This is the backbone of a robot's screwdriving head; it joins the X carriage to the vertical axis. From the carriage's centre, four pads with M4 threads lie at 28.5 mm across and 54 mm up and down, and 4 mm dowels at 54 mm above and below. In front, a 15 mm rail stands 24 mm to the right, with M4 screws at -40, 20, 80 and 140 mm. The belt runs 12 mm to the left, from an M6 idler axle at -38 mm to a NEMA 23 motor behind, at 172 mm, which must slide 10 mm. A sheet cover, 87 mm wide inside, slides down over it and is screwed to its edges at -21 and 133 mm. M4 screws also hold three neighbours: the lower stop in front, in threads 35 mm to the left at -41 and -31 mm; the upper stop in front, screwed on from behind 23 and 37 mm to the right at 157 mm; and a sheet housing behind, whose nuts lie 32 mm to the left and 3 mm to the right at 105 mm, and 34 mm to the left at 210 mm. The 3 mm cable of the upper stop's sensor passes through 26 mm to the right at 206 mm. A guard under the lower edge, at -73 mm, takes M3 screws 32 mm to either side. The bit takes 77 N upward, 85 mm in front of this part. Yearly need: 200.

Rail, motor and idler must stay parallel, so one 8 mm plate of milled 6061 carries all three, 290 mm tall. The bit's moment pulls on one row of pads with 77 x (85 + 8) / 108 = 66 N, little for two M4 screws.

The right-hand pad screws fall under the rail. All four heads are therefore sunk 5.2 mm, below the rail's 1 mm seat. This leaves 2.8 mm of metal under them, and the rail must come off before the plate does.

The upper stop isn't held square yet. The rail's seat runs the plate's full height, so the stop, 17 to 43 mm to the right, bears only beyond 31.5 mm. Its screw at 23 mm pulls across a 1 mm gap and tips it: against equal pull there, the screw at 37 mm would need (31.5 - 23) / (37 - 31.5) = 1.5 times as much. A 1 mm steel shim, 14 x 10 mm with a hole for the screw, must fill the seat under the stop.

The plate is 86.2 mm wide, so the painted cover slides down with play. At the screw heights, short ramps lead up to seats 86.8 mm apart, where the cover is tight and the screws don't dent it. Slots let the motor slide to tension the belt. The lower dowel has a round hole, the upper one a slot.

CAD program (FreeCAD, mm):

```python
"""Z plate. The carriage's centre lies at x = 0, z = 540; the front face is y = 0 and looks toward -y."""

import FreeCAD as App
import Part
from FreeCAD import Vector

THIN = 1.5
BEAM_Z = 540
WEB = 8
BELT_PITCH = 3
PULLEY_TEETH = 20
LEAD = BELT_PITCH * PULLEY_TEETH
Z_BELT = 480
MOTOR_BOLTS = 47.14
MOTOR_PILOT = 38.1
SLACKEN, TAKE_UP = 8, 2         # the motor slides in until the belt passes over the wheels' flanges, and out to tension it
MOTOR_SLOT, SLOT_SHIFT = SLACKEN + TAKE_UP, (SLACKEN - TAKE_UP) / 2
SEAT = 1                        # depth of the rails' seats
RAIL_PITCH = 60
RAIL15 = dict(w=15, h=12.5, screw=4, sink=5.3, block_w=34, block_l=57, top=24, under=4.5, holes=(26, 26), thread=4, nipple=(5, 5.7, 18.5))      # grease nipple: diameter, length, height
PAD_Z = 54
PAD_X = 28.5
HEAD_W = 90
HEAD_SCREW_ZS = (519, 673)
HEAD_PLAY = 0.4
WING_SCREW = (-34, 750)
SEAT_L, SEAT_RAMP, PAINT = 14, 5, 0.1               # the Z plate's seats under the cover's screws
Z_PLATE_ZS = (467, 757)
Z_RAIL_X = 24
Z_RAIL_HOLE_Z = 500
Z_BELT_X = -12
Z_BELT_Z = 607
Z_STOP_Z = 692
Z_STOP_T = 10
Z_STOP_BOLT_XS = (23, 37)
LUG_X = -35
LUG_Z = 493
LUG_BOLT_ZS = (6, 16)
HOUSING_SCREWS, Z_SENSOR_WAY = [(-32, 645), (3, 645)], (26, 746)
GUARD_SCREW_X = 32
PITCH = {3: 0.5, 4: 0.7, 5: 0.8, 6: 1, 8: 1.25}
CLEAR = {3: 3.4, 4: 4.5, 5: 5.5, 6: 6.6}
COUNTERBORE = {3: 6.5, 4: 8, 5: 9.5, 6: 11}
LEAD_IN = 0.4
DOWEL_IN = 8
DOWEL_PLAY, DOWEL_SLIP = 1, 0.02      # of two dowels, the second stands in a slot: its play along and across
POINT = 0.3                     # a 118 degree drill's point, in diameters
DOWN = Vector(0, 0, -1)
FORE = Vector(0, -1, 0)
SIDES = (-1, 1)


def slab(x0, x1, y0, y1, z0, z1):
    return Part.makeBox(x1 - x0, y1 - y0, z1 - z0, Vector(x0, y0, z0))


def bore(points, way, d, depth):
    """Flat-bottomed holes into a face that looks along way."""
    return [Part.makeCylinder(d / 2, depth, p, way * -1) for p in points]


def drill(points, way, d, depth):
    """Blind holes that end in the drill's point."""
    tips = [Part.makeCone(d / 2, 0, POINT * d, p - way * depth, way * -1) for p in points]
    return bore(points, way, d, depth) + tips


def tap(points, way, m, depth):
    """Blind threads, drilled three pitches deeper."""
    return drill(points, way, m - PITCH[m], depth + 3 * PITCH[m]) + bore(points, way, m, depth)


def ream(points, way, d, depth):
    """Close-fitting holes with a lead-in."""
    mouths = [Part.makeCone(d / 2 + LEAD_IN, d / 2, LEAD_IN, p, way * -1) for p in points]
    return bore(points, way, d, depth) + mouths


def slot_wire(centre, length, d):
    """An upright slot's outline, parallel to the front face; length lies between the arcs' centres."""
    r, a = d / 2, length / 2
    p1 = centre + Vector(r, 0, -a)
    p2 = centre + Vector(r, 0, a)
    p3 = centre + Vector(-r, 0, a)
    p4 = centre + Vector(-r, 0, -a)
    return Part.Wire([
        Part.LineSegment(p1, p2).toShape(),
        Part.Arc(p2, centre + Vector(0, 0, a + r), p3).toShape(),
        Part.LineSegment(p3, p4).toShape(),
        Part.Arc(p4, centre + Vector(0, 0, -a - r), p1).toShape(),
    ])


def slot(centre, length, d, depth):
    return Part.Face(slot_wire(centre, length, d)).extrude(FORE * -depth)


def dowel_slot(point, d, depth=DOWEL_IN + 2):
    """Holds a dowel close across, and leaves it play toward the other dowel. It has a lead-in."""
    width = d + DOWEL_SLIP
    mouth = Part.makeLoft([
        slot_wire(point, DOWEL_PLAY, width + 2 * LEAD_IN),
        slot_wire(point - FORE * LEAD_IN, DOWEL_PLAY, width),
    ], True, True)
    return [slot(point, DOWEL_PLAY, width, depth), mouth]


def dowel_pair(points, d, depth):
    """A reamed hole places the piece on its first dowel, and a slot squares it on the second."""
    first, second = points
    return ream([first], FORE, d, depth) + dowel_slot(second, d, min(depth, DOWEL_IN + 2))


def counterbore(points, way, m, depth, sink=None):
    return bore(points, way, CLEAR[m], depth) + bore(points, way, COUNTERBORE[m], sink or m + 0.4)


def mirrored(points):
    """The outline whose right half runs through points."""
    outline = points + [(-x, z) for x, z in reversed(points)]
    corners = [Vector(x, 0, z) for x, z in outline]
    return Part.Face(Part.makePolygon(corners + corners[:1]))


def square(side):
    return [(u * side / 2, v * side / 2) for u in SIDES for v in SIDES]


def span(belt):
    """Half the distance between a belt's two wheels."""
    return (belt - LEAD) / 4


def motor_seat(origin, belt, depth):
    """Slots in which the motor slides to tension its belt, and the thread for the idler's axle."""
    motor = origin + DOWN * (SLOT_SHIFT - span(belt))
    slots = [slot(motor, MOTOR_SLOT, MOTOR_PILOT + 0.2, depth)]
    slots += [slot(motor + Vector(x, 0, z), MOTOR_SLOT, CLEAR[5], depth) for x, z in square(MOTOR_BOLTS)]
    return slots + bore([origin + DOWN * span(belt)], FORE, 6, depth)


def front(points):
    return [Vector(x, 0, z) for x, z in points]


PAD_SCREWS = [(s * PAD_X, k * PAD_Z) for s in SIDES for k in SIDES]
Z_RAIL_HOLES = [Z_RAIL_HOLE_Z + k * RAIL_PITCH for k in range(4)]
HEAD_INNER = HEAD_W / 2 - THIN
Z_PLATE_X, Z_SEAT_X = HEAD_INNER - HEAD_PLAY, HEAD_INNER - PAINT      # the painted cover slides down with play, and up four ramps on to its seats

plate = slab(-Z_PLATE_X, Z_PLATE_X, 0, WEB, *Z_PLATE_ZS)
for z in HEAD_SCREW_ZS:
    seat = mirrored([(Z_PLATE_X, z - SEAT_L / 2 - SEAT_RAMP), (Z_SEAT_X, z - SEAT_L / 2), (Z_SEAT_X, z + SEAT_L / 2), (Z_PLATE_X, z + SEAT_L / 2 + SEAT_RAMP)])
    plate = plate.fuse(seat.extrude(Vector(0, WEB, 0)))
plate = plate.removeSplitter()

cuts = [slab(Z_RAIL_X - RAIL15["w"] / 2 - 0.025, Z_RAIL_X + RAIL15["w"] / 2 + 0.025, 0, SEAT, *Z_PLATE_ZS)]
cuts += motor_seat(Vector(Z_BELT_X, 0, Z_BELT_Z), Z_BELT, WEB)
cuts += bore(front([(Z_RAIL_X, z) for z in Z_RAIL_HOLES] + [(LUG_X, LUG_Z + z) for z in LUG_BOLT_ZS]), FORE, 4, WEB)
cuts += dowel_pair(front([(0, BEAM_Z + s * PAD_Z) for s in SIDES]), 4, WEB)
cuts += bore(front([Z_SENSOR_WAY]), FORE, 7, WEB)
cuts += counterbore(front([(x, BEAM_Z + z) for x, z in PAD_SCREWS]), FORE, 4, WEB, 4.2 + SEAT)
cuts += counterbore(front(HOUSING_SCREWS + [WING_SCREW]), FORE, 4, WEB)
cuts += bore(front([(x, Z_STOP_Z + Z_STOP_T / 2) for x in Z_STOP_BOLT_XS]), FORE, CLEAR[4], WEB)
for s in SIDES:
    cuts += tap([Vector(s * Z_SEAT_X, WEB / 2, z) for z in HEAD_SCREW_ZS], Vector(s, 0, 0), 3, 7)
cuts += tap([Vector(s * GUARD_SCREW_X, WEB / 2, Z_PLATE_ZS[0]) for s in SIDES], DOWN, 3, 7)

for tool in cuts:
    plate = plate.cut(tool)

result = plate.removeSplitter()
Part.show(result)
```
